Each arm of our toy quadcopter has an LED that must shine down through the arm's underside. Design the window that closes the hole and lets the light out.

Datum is the flat seat inside the arm, at the hole's centre. The hole is a slot with round ends, 10.6 × 5.6 mm at the seat, opening downward by 0.7° a side, with a flat land 1 mm wide round it. The arm's outer surface lies 3.7 mm below the seat at the centre and slopes 15° along the slot. The LED's board, 7 mm wide, is screwed down over the window with its underside 1.15 mm above the seat.

No load beyond a fingertip; dry rooms and calm days outdoors. Four per craft, 240,000 a year.

The board already covers the hole, so the window needs no fastening of its own: it drops in from inside and the board traps it. A 1 mm flange, 12.4 × 7.4 mm, rests on the land and leaves 0.15 mm under the board, so the screw never squeezes it.

Clear polycarbonate, injection moulded, stands a poking finger better than brittle clear plastics. Below the flange a cup enters the slot with 0.1 mm of gap at the seat. A floor cut at 15° to follow the arm's underside would fit the slope only one way round. But the slot and the flange are the same both ways round, so such a window would also drop in backwards, with its deep end nearly 3 mm out of the arm. The floor is therefore parallel to the seat, and the window fits equally well either way round. At the slot's shallow end the arm's surface lies 3.7 − 5.3 × tan 15° = 2.3 mm below the seat, so the floor's underside is set at 2.2 mm and nothing stands out of the arm. The price is a recess under the window, 2.9 mm deep at the other end, where some dust can gather.

A solid plug would be over 3 mm thick, and would sink and cool slowly. The cup is hollowed to walls and floor of about 1 mm, which also gives the LED 2.3 mm of room under its board. The sides have 0.7° of draft.

The part in build123d (millimetres):

```python
"""Light lens. A clear cup with a flat floor, so that it fits either way round; z = 0 is its seat"""

from build123d import *

WALL = 1.0
DRAFT = 1.0
LENS_L = 10.4
LENS_W = 5.4
LENS_DEPTH = 2.2  # just inside the slot's shallow end
CUT = Mode.SUBTRACT


def rib(length, width, root, tip, corner=0.0, taper=DRAFT, edge=0.0, mode=Mode.ADD):
    """A drafted rib, pad or pocket along z, with the sizes of its tip; edge rounds the tip."""
    with BuildPart(mode=Mode.PRIVATE) as feature:
        with BuildSketch():
            if not corner:
                Rectangle(length, width)
            elif 2 * corner < width:
                RectangleRounded(length, width, corner)
            else:
                SlotOverall(length, width)
        extrude(amount=abs(tip - root))
        draft(feature.faces().sort_by(Axis.Z)[1:-1], Plane.XY.offset(abs(tip - root)), taper)
        if edge:
            fillet(feature.faces().sort_by(Axis.Z)[-1].edges(), edge)
    with Locations(Location((0, 0, root), (180 * (tip < root), 0, 0))):
        add(feature.part, mode=mode)


LENS_FLOOR = Plane.XY.offset(-LENS_DEPTH)


def lens_room():
    with BuildPart() as room:
        rib(LENS_L - 2.3, LENS_W - 2.3, WALL, -8, LENS_W, 0.7)
        split(bisect_by=LENS_FLOOR.offset(WALL + 0.05))
    return room.part


with BuildPart() as lens:
    rib(LENS_L - 0.2, LENS_W - 0.2, 0, -8, LENS_W, 0.7)
    split(bisect_by=LENS_FLOOR)
    with BuildSketch():
        SlotOverall(LENS_L + 2, LENS_W + 2)
    extrude(amount=WALL)
    add(lens_room(), mode=CUT)

result = lens.part
```
